A small motor turns the laser scanner of a robot vacuum through a round belt 1.5 mm thick. The scanner's own belt line is 55.5 mm across, and it should turn about five times slower than the motor, which runs near 1,800 rpm.

The pulley sits on a plain 2 mm shaft. Measured from the motor's mounting face, the shaft ends at 7.5 mm and the belt runs at 5.5 mm. Two screw heads stand up to 3.6 mm above that face, each starting 6.5 mm from the shaft's axis. The shaft torque peaks at 0.0018 N·m, and wobble would show in the range readings. One goes into each of 30,000 robots a year.

True running matters more here than strength, so I turn the pulley from brass bar, with bore, groove and faces cut in one set-up. The belt line is 11 mm across, which gives 55.5/11 = 5.05 to 1.

The groove is 1.6 mm wide with a round floor, 0.1 mm wider than the belt, so the belt sits centred without wedging. Its floor is 9.5 mm across and the rims are 12, which puts the belt's middle below the rim. The 12 mm rim also stays 0.5 mm inside the screw heads.

At 3.6 mm wide and centred on the belt, the pulley spans 3.7 to 7.3 mm, so the shaft passes right through. The bore of 2.03 mm leaves a film for retaining compound. At peak torque the bond sees 1.8 N over 23 mm², or 0.08 MPa.

The model, in build123d:

```python
"""Scanner pulley. z = 0 is the middle of the belt, 5.5 mm from the motor's mounting face; +z points away from the motor."""

import math
from build123d import *

WHEEL_STAGES = [(0.8, 11, 40), (0.6, 12, 42), (0.5, 10, 46)]  # module, pinion, wheel, from the output to the motor
BELT_D = 1.5
BELT_R = (27.75, 5.5)


def polar(radius, angle, about=(0, 0)):
    return about[0] + radius * math.cos(math.radians(angle)), about[1] + radius * math.sin(math.radians(angle))


def discs(diameter, *centres):
    with BuildSketch() as sketch:
        with Locations(*(centres or [(0, 0)])):
            Circle(diameter / 2)
    return sketch.sketch


def tangent_angle(first, second):
    """Direction of the outward normal where a band runs anticlockwise from one circle (x, y, r) to the next."""
    dx, dy = second[0] - first[0], second[1] - first[1]
    return math.degrees(math.atan2(dy, dx) - math.acos((first[2] - second[2]) / math.hypot(dx, dy)))


def band(*circles, grow=0):
    """The outline of a band drawn tight round circles (x, y, r)."""
    circles = [(x, y, r + grow) for x, y, r in circles]
    here, angle, runs = min(circles, key=lambda c: c[1] - c[2]), -90, []
    while True:
        others = [c for c in circles if math.dist(c[:2], here[:2]) > abs(c[2] - here[2])]
        turn, following = min(((tangent_angle(here, c) - angle + 1e-6) % 360 - 1e-6, c) for c in others)
        if runs and (here, following) == runs[0][:2]:
            break
        angle += turn
        runs.append((here, following, angle))
        here = following
    edges = []
    for (a, b, angle), (_, _, leave) in zip(runs, runs[1:] + runs[:1]):
        sweep_angle = (leave - angle) % 360
        edges.append(Edge.make_line(polar(a[2], angle, a), polar(b[2], angle, b)))
        edges.append(Edge.make_three_point_arc(*(polar(b[2], angle + k * sweep_angle / 2, b) for k in range(3))))
    return Sketch([Face(Wire(edges))])


def prism(sketch, start, end, lean=0, on=Plane.XY):
    """A sketch drawn from one level to another; it narrows by the draft angle as it goes."""
    way = on.z_dir * math.copysign(1, end - start)
    solids = []
    for face in sketch.faces():
        solid = Solid.extrude(on.offset(start) * face, way * abs(end - start))
        if lean:
            walls = [f for f in solid.faces() if abs(f.normal_at().dot(way)) < 0.5]
            solid = solid.draft(walls, Plane(on.offset(start).origin, z_dir=way), lean)
        solids.append(solid)
    return Part(solids)


def join(shape):
    add(shape.solids())


def cut(shape):
    add(shape.solids(), mode=Mode.SUBTRACT)


def pad(sketch, start, end, lean=0, on=Plane.XY):
    join(prism(sketch, start, end, lean, on))


SMALL_PINION = (WHEEL_STAGES[2], 2.03)
PULLEY_D, PULLEY_W, PULLEY_BORE, PULLEY_GROOVE = 12, 3.6, SMALL_PINION[1], 1.6

with BuildPart() as pulley:
    pad(discs(PULLEY_D) - discs(PULLEY_BORE), -PULLEY_W / 2, PULLEY_W / 2)
    floor = BELT_R[1] - BELT_D / 2 + PULLEY_GROOVE / 2
    cut(Solid.revolve(Plane.XZ * band((floor, 0, PULLEY_GROOVE / 2), (floor + 3, 0, PULLEY_GROOVE / 2)).faces()[0], 360, Axis.Z))

result = pulley.part
```
